Protects the printed dial of a panel switch; the dial hides the fixing screws. Heights are from the panel's front.

- Snaps over a base 47 mm square with 2.3 mm corner radii.
- Two barbs on the base, centred top and bottom, are 3.6 mm wide and stand 24.05 mm from the centre. Their holding faces are at 4.45 mm, and they slope back to the base's side at 5.55 mm. The rim that carries each barb can spring inward.
- The dial sheet, 46.6 mm square, has its front at 6.1 mm and must be held down and readable.
- The knob's 10 mm neck turns through the centre; the knob's back comes as close as 8.5 mm.
- Front limit: 55 x 55 mm.
- Handled with gloves, and taken off to change the dial.
- 100,000 a year.

Polycarbonate is clear and tough enough to be taken off and snapped on again repeatedly. A polished mould gives the window its finish.

The cover is 50 mm square and 7.5 mm high, which leaves 1 mm under the knob at its closest. The roof is 1.4 mm thick and the sides about as much, so the part cools evenly. Inside it is 6.1 mm deep: the roof meets the sheet just as the rim meets the panel.

Two windows, 4 x 1.3 mm, receive the barbs. Their lower edges lie at 4.2 mm, 0.25 below the holding faces, so the catches always engage, but the cover can rise 0.25 mm. The holding faces are square to the pull, so pulling does not free the cover: the knob comes off first, then a small screwdriver presses each barb in through its window. Windows in the side walls cannot be drawn with the mould, and two slides form them. Each opens in a smooth land 6 mm wide.

The remaining sides carry fine flutes, 0.18 mm deep, which run with the mould's draw. The centre hole is 11.5 mm, 0.75 mm clear of the neck all round.

The part in CadQuery (millimetres):

```python
"""Clear cover. Its front is z = 0 and faces +Z; the panel's front is z = -7.5."""

from math import radians
import cadquery as cq

DRAFT = 0.7
SHOW_DRAFT = 1
COVER_W, COVER_H, COVER_CORNER, COVER_EDGE, COVER_WALL, COVER_INSIDE = 50, 7.5, 3.8, 1.2, 1.4, 47.3
FLUTE_PITCH, FLUTE_DEPTH, FLUTE_BAND = 0.6, 0.18, 0.7
LAND_W, WINDOW_W, WINDOW_H, WINDOW_Z = 6, 4, 1.3, -3.3  # a window for each catch, in a sunk land
NECK_HOLE = 11.5
LEGEND_T = 0.25


def drafted(width, corner, height, angle=DRAFT):
    """A rounded square extruded up from the rim, its sides leaning in."""
    outline = cq.Sketch().rect(width, width).vertices().fillet(corner)
    return cq.Workplane("XY").placeSketch(outline).extrude(height, taper=angle).translate((0, 0, -COVER_H))


inside = drafted(COVER_INSIDE, COVER_CORNER - COVER_WALL, COVER_H - COVER_WALL).faces(">Z").edges().fillet(LEGEND_T)
flute = (
    cq.Workplane("XY", origin=(0, 0, FLUTE_BAND))
    .polyline([(-FLUTE_DEPTH, 0), (FLUTE_DEPTH / 2, -1.5 * FLUTE_DEPTH), (FLUTE_DEPTH / 2, 1.5 * FLUTE_DEPTH)])
    .close()
    .extrude(COVER_H)
    .rotate((0, 0, 0), (0, 1, 0), -SHOW_DRAFT)
)
straight = COVER_W / 2 - COVER_CORNER
along, around = round(2 * straight / FLUTE_PITCH), round(radians(90) * COVER_CORNER / FLUTE_PITCH)
side = [cq.Location((COVER_W / 2, straight * ((2 * i + 1) / along - 1), 0)) for i in range(along)]
side += [
    cq.Location((straight, straight, 0), (0, 0, 1), 90 * (i + 0.5) / around) * cq.Location((COVER_CORNER, 0, 0))
    for i in range(around)
]
flutes = [cq.Location((0, 0, -COVER_H), (0, 0, 1), 90 * quarter) * place for quarter in range(4) for place in side]
land = (
    cq.Workplane("XY")
    .box(COVER_WALL, LAND_W, COVER_H, centered=(False, True, False))
    .rotate((0, 0, 0), (0, 1, 0), -SHOW_DRAFT)
    .translate((COVER_W / 2 - FLUTE_DEPTH, 0, FLUTE_BAND - COVER_H))
)

cover = (
    drafted(COVER_W, COVER_CORNER, COVER_H, SHOW_DRAFT)
    .faces(">Z")
    .edges()
    .fillet(COVER_EDGE)
    .cut(inside)
    .cut(cq.Workplane("XY", origin=(0, 0, -COVER_H)).circle(NECK_HOLE / 2).extrude(2 * COVER_H))
)
# the upper and the lower window
cover = cover.cut(
    cq.Workplane("XY", origin=(0, 0, WINDOW_Z)).box(WINDOW_W, COVER_W, WINDOW_H, centered=(True, True, False))
)
cover = cover.cut(
    cq.Compound.makeCompound(
        [flute.val().moved(place) for place in flutes if abs(place.toTuple()[0][0]) > LAND_W / 2]
    )
)
for turn in (90, 270):
    cover = cover.cut(land.rotate((0, 0, 0), (0, 0, 1), turn))

result = cover
```
